Each of six servo motors in a robot arm carries a round encoder board on its flat back, and we need a cap over it that keeps out coolant mist and dust. Measured from the shaft axis and the motor's back, the board is 40 mm across with its top at 3.6 mm, and two M3 threads, 5.3 mm deep, lie at x = ±27 mm. A cable socket in a rubber frame leaves toward +y through an opening 10 mm wide and 10 mm high that starts at the motor's back; inside, the frame reaches 11 mm high. The smallest motor is 62 mm across, and its screw heads come within 24.7 mm of the axis at 45°. We need 9,000 a year.

Nothing loads this cap, so what counts is a cheap closed shape. At 9,000 a year an ABS moulding pays for its tool. The outside is 46 mm across, which stays 1.7 mm clear of the screw heads. A 2 mm wall leaves a little under 1 mm round the board.

The socket's frame sets the height: 12 mm inside, 14 mm over all. Its opening runs down to the rim, so the mould opens straight and needs no side core, and the rubber frame then fills the gap against the motor. The sides lean by 0.4 mm over the height, for release.

The two ears are the ends of one strip, 7.6 mm wide and 2 mm thick, with 3.4 mm holes. The strip ends 30.8 mm from the axis, just inside the smallest motor's edge. Two screws don't press a dry plastic rim tight all round, and mist would creep in under it. So the cap goes on with a thin bead of neutral-cure silicone under the rim, across the opening and round the opening's edge, where the socket's frame beds in it. Whenever the cap comes off, the old bead is scraped away and a new one laid. The gate sits opposite the opening.

The model, in build123d:

```python
"""Encoder cap. Its rim and the socket's frame are bedded in silicone."""

import math
from typing import NamedTuple
from build123d import *

CLEAR = {3: 3.4, 4: 4.5, 5: 5.5, 6: 6.6, 8: 9, 10: 11, 12: 13.5, 16: 18}  # ISO 273, medium, but for M16, which has 17.5 there
DRAFT = 2  # degrees, on castings and mouldings
EAR_T = 5


def polar(radius, angle):
    return radius * math.cos(math.radians(angle)), radius * math.sin(math.radians(angle))


def circle(diameter, count, first=0):
    """Points of a bolt circle."""
    return tuple(polar(diameter / 2, first + 360 * k / count) for k in range(count))


def spun(profile, plane=Plane.XY, mode=Mode.ADD, radius=0):
    """Revolves (radius, height) points about the plane's normal. radius rounds the corners, but for those at the two ends."""
    with BuildSketch(Plane(plane.origin, plane.x_dir, -plane.y_dir)) as half:
        Polygon(*profile, align=None)
        if radius:
            fillet([v for level in half.vertices().group_by(Axis.Y)[1:-1] for v in level], radius)
    revolve(half.sketch, Axis(plane.origin, plane.z_dir), mode=mode)


def slab(width, height, low, high, at=(0, 0), radius=0, taper=0, plane=Plane.XY, mode=Mode.ADD):
    """A rectangle, raised from low to high (or sunk, if high is the lesser), narrowing by taper."""
    with BuildSketch(plane.offset(low)) as outline:
        with Locations(at):
            RectangleRounded(width, height, radius) if radius else Rectangle(width, height)
    extrude(outline.sketch, abs(high - low), dir=plane.z_dir * math.copysign(1, high - low), taper=taper, mode=mode)


CAP_D, CAP_HEIGHT, CAP_WALL, CAP_SCREWS, CAP_PORT = 46, 14, 2, circle(54, 2), 10


class Shell(NamedTuple):
    """A moulding: its outer form, the room inside, and what is left open through its wall."""
    outer: Part
    room: Part
    openings: tuple = ()


def pins(diameter, at, low=-1, high=EAR_T + 1):
    return tuple(Pos(x, y, low) * Solid.make_cylinder(diameter / 2, high - low) for x, y in at)


def cap_shell():
    r, h, w = CAP_D / 2, CAP_HEIGHT, CAP_WALL
    with BuildPart() as outer:
        spun([(0, 0), (r, 0), (r - 0.4, h), (0, h)])
        fillet(outer.edges().group_by(Axis.Z)[-1], 1.5 * w)
        with BuildSketch():
            SlotCenterToCenter(2 * CAP_SCREWS[0][0], 7.6)
        extrude(amount=w, taper=DRAFT)
    with BuildPart() as room:
        spun([(0, -1), (r - w, -1), (r - w - 0.4, h - w), (0, h - w)])
        fillet(room.edges().group_by(Axis.Z)[-1], w / 2)
    with BuildPart() as port:
        slab(CAP_PORT, 12, -1, CAP_PORT, at=(0, r), taper=DRAFT)
    return Shell(outer.part, room.part, (*pins(CLEAR[3], CAP_SCREWS), port.part))


shell = cap_shell()

with BuildPart() as cover:
    add(shell.outer)
    add(shell.room, mode=Mode.SUBTRACT)
    add(list(shell.openings), mode=Mode.SUBTRACT)

result = cover.part
```
